Background: in a burn-in socket this contact joins one chip pad to one board hole. Datum: board face below the chip's centre, x outward in the contact's own plane, z up, mm.

Requirements:
- Press the pad, at x 1.4, with 0.2 to 0.4 N. The pad comes down to z 5.8 and should move the tip by 0.3. A lane 0.25 wide, x 1.0 to 1.7, guides the tip.
- A neighbour stands 0.5 to one side.
- Holder: slot 0.65 x 0.22 at x 2.75, z 0.5 to 2. On top of it a groove 0.22 wide and 0.6 deep runs out to x 8.1.
- Stay under the chip's seat, underside z 4.6, out to x 4.5, and on two of the socket's four sides out to x 5.25. From x 8.2 to 9.0 a deck at z 2.52 can hold the contact down.
- Board: 1.6 thick, hole 0.7; reach 1 beyond.
- 1 A, 50 milliohms, 10,000 loadings, 150 °C.
- 160,000 a year.

With a neighbour 0.5 mm away and a lane of 0.25 mm, there is no room to bend the strip sideways, so all the spring has to lie in one plane. The contact is a flat blade, progressively stamped from 0.2 mm hardened beryllium copper and gold-plated.

A bar 1 mm high stands in the groove as the anchor. From its outer end a U bend returns an arm 0.37 mm deep to the tip, 5.7 mm away. Arm and bend give about 1.1 mm per newton, so 0.3 mm of travel yields 0.27 N. The stress inside the bend is about 470 MPa, against a yield of 1100.

The arm's top edge is at z 4.37, clear of the seat above. The shank fills the slot, and barbs bite 0.1 mm at each end. A tab at the outer end takes the insertion punch and then lies trapped under the deck.

The tail is 0.45 mm wide, pointed, and reaches 1.2 mm beyond the board. The metal path has about 15 milliohms; tip resistance is to be tested.

CAD program (OpenSCAD, mm):

```openscad
// Inner contact.

$fn = 96;

HOLDER_Z = 2;
SLOT_L = 0.65;
FIRST_ROW = 2.75;
ROW_PITCH = 1;
SEAT_Z = 5.8;
STRIP_T = 0.2;
TAIL_W = 0.45;
TAIL_L = 2.8;
POINT_L = 0.4;
SHANK_Z = 0.2;
BARB = 0.1;
BARB_Z = 1.5;
BARB_L = 0.4;
// anchor bar and U spring
BAR_H = 1;
ARM_W = 0.37;
BEND_X = 7.1;
BEND_R = 0.45;
// shoulder for the insertion punch, afterwards trapped under the deck
TAB_X = 8.9;
TAB_H = 0.5;
// drawn free; the chip sinks the tip by its rise
TIP_X = 1.38;
TIP_W = 0.36;
TIP_RISE = 0.3;
EDGE_R = 0.1;

row = 0;

function unit(v) = v / norm(v);

// Points of the arc of radius r that rounds corner c between its neighbours a and b.
function corner_arc(a, c, b, r) =
    let (
        u = unit(a - c),
        v = unit(b - c),
        half = acos(u * v) / 2,
        centre = c + unit(u + v) * r / sin(half),
        start = c + u * r / tan(half) - centre,
        from = atan2(start[1], start[0]),
        sweep = (180 - 2 * half) * sign(cross(v, u)),
        steps = max(2, ceil($fn * abs(sweep) / 360))
    )
    [for (i = [0 : steps])
        let (angle = from + sweep * i / steps)
        centre + r * [cos(angle), sin(angle)]];

// A face within corners [x, height, radius].
module rounded(outline) {
    n = len(outline);
    xz = [for (p = outline) [p[0], p[1]]];
    polygon([
        for (i = [0 : n - 1])
            let (r = outline[i][2])
            each r > 0
                ? corner_arc(xz[(i + n - 1) % n], xz[i], xz[(i + 1) % n], r)
                : [xz[i]]
    ]);
}

// Four runs of corners [x, height, radius] round the free blade whose tail stands in the given row.
function contact_outline(row) =
    let (
        tail_x = FIRST_ROW + row * ROW_PITCH,
        inner_x = TIP_X - TIP_W / 2,
        outer_x = BEND_X + BEND_R + ARM_W,
        bar_z = HOLDER_Z + BAR_H,
        arm_z = bar_z + 2 * BEND_R + EDGE_R,
        tip_z = SEAT_Z + TIP_RISE,
        tail = [
            [EDGE_R, -TAIL_L, 0],
            [TAIL_W / 2, POINT_L - TAIL_L, EDGE_R],
            [TAIL_W / 2, 0, EDGE_R],
            [SLOT_L / 2, SHANK_Z, EDGE_R],
            [SLOT_L / 2, BARB_Z - BARB_L, 0],
            [SLOT_L / 2 + BARB, BARB_Z, 0],
            [SLOT_L / 2, BARB_Z + BARB, 0],
            [SLOT_L / 2, HOLDER_Z, 0]
        ],
        right = [
            for (p = tail) [tail_x + p[0], p[1], p[2]],
            [TAB_X, HOLDER_Z, 0]
        ],
        back = [
            [TAB_X, HOLDER_Z + TAB_H, 0],
            [outer_x, HOLDER_Z + TAB_H, EDGE_R],
            [outer_x, arm_z + ARM_W, BEND_R + ARM_W],
            [inner_x + TIP_W, arm_z + ARM_W, EDGE_R],
            [inner_x + TIP_W, tip_z, EDGE_R],
            [inner_x, tip_z, EDGE_R]
        ],
        inside = [
            [inner_x, arm_z, ARM_W],
            [outer_x - ARM_W, arm_z, BEND_R],
            [outer_x - ARM_W, bar_z, BEND_R],
            [inner_x, bar_z, EDGE_R]
        ],
        left = [
            [inner_x, HOLDER_Z, 0],
            for (i = [len(tail) - 1 : -1 : 0]) [tail_x - tail[i][0], tail[i][1], tail[i][2]]
        ]
    )
    concat(right, back, inside, left);

module contact() {
    rotate([90, 0, 0])
        linear_extrude(height = STRIP_T, center = true)
            rounded(contact_outline(row));
}

contact();
```
